All power, signals and air enter our robot arm through one plate at the back of its base. The harness is soldered to the sockets on the bench, and the plate then closes the base.

Datum: the middle of the base's opening, x sideways, y up. The opening is 142 × 32 mm, in a flat face of about 200 × 56 mm with M4 threads at (±82, ±13).

The plate carries two rectangular sockets, each with a 40 × 16 mm body with corners of 2 mm radius, a 56 × 24 mm flange and M3 screws 48 mm apart, and two M5 bulkhead air fittings with nuts 8 mm across flats. Nobody can hold a nut behind the sockets once they are wired. Plugging in pushes with up to 100 N. Splashes reach the plate. Four hundred a year.

A flat plate with holes: laser cut from 3 mm DC01, tapped in a jig, tumbled and zinc plated. At 180 × 44 mm it laps the opening by 19 mm at the ends and 6 mm above and below.

The sockets sit at x = -40 and 18, with 2 mm between their flanges. The air fittings follow at x = 58, 14 mm apart, and all bodies stay inside the opening. The socket windows are 0.5 mm larger than the bodies. Their M3 screws bite in threads in the plate itself, six turns deep, so no nut is needed behind the solder joints.

For the push I take 100 N at the middle of the 142 mm span: 3,550 N mm. Beside a window 27.5 mm of width remains, with a section modulus of 41 mm³. That gives 86 MPa, below the yield of this sheet.

Against splashes the bare plate would not be tight: its long edges have no screw for 164 mm, and water that creeps in there or under the socket flanges would reach live solder joints. So before the plate is fitted, a 2 mm bead of neutral-cure silicone goes round the opening, inside the four M4 screws so that metal still meets metal there, and on the bench another goes round each socket window and each air fitting's hole. The M3 and M4 threads lie outside these beads and run through to the wiring, so their screws go in with medium thread-locking adhesive, which fills the threads.

The part in CadQuery (millimetres):

```python
"""Connector plate."""

import cadquery as cq

CONNECTOR_T = 3
CLEAR = {2.5: 2.9, 3: 3.4, 4: 4.5, 5: 5.5, 6: 6.6, 8: 9}

SOCKETS, SOCKET_BODY, SOCKET_SCREWS, AIR_INLETS = (-40, 18), (40, 16), 48, [(58, -7), (58, 7)]
CONNECTOR_TAPS = [(x + s * SOCKET_SCREWS / 2, 0) for x in SOCKETS for s in (-1, 1)]

sockets = (
    cq.Workplane("XY")
    .pushPoints([(x, 0) for x in SOCKETS])
    .rect(SOCKET_BODY[0] + 0.5, SOCKET_BODY[1] + 0.5)
    .extrude(CONNECTOR_T)
    .edges("|Z")
    .fillet(2)
)

result = (
    cq.Workplane("XY")
    .box(180, 44, CONNECTOR_T, centered=(True, True, False))  # its lap round the base's opening takes a bead of silicone
    .edges("|Z")
    .fillet(4)
    .cut(sockets)
    .faces(">Z")
    .workplane(origin=(0, 0, 0))
    .pushPoints([(x, y) for x in (-82, 82) for y in (-13, 13)])
    .hole(CLEAR[4])
    .pushPoints(AIR_INLETS)
    .hole(CLEAR[5])
    .pushPoints(CONNECTOR_TAPS)
    .hole(3)
)
```
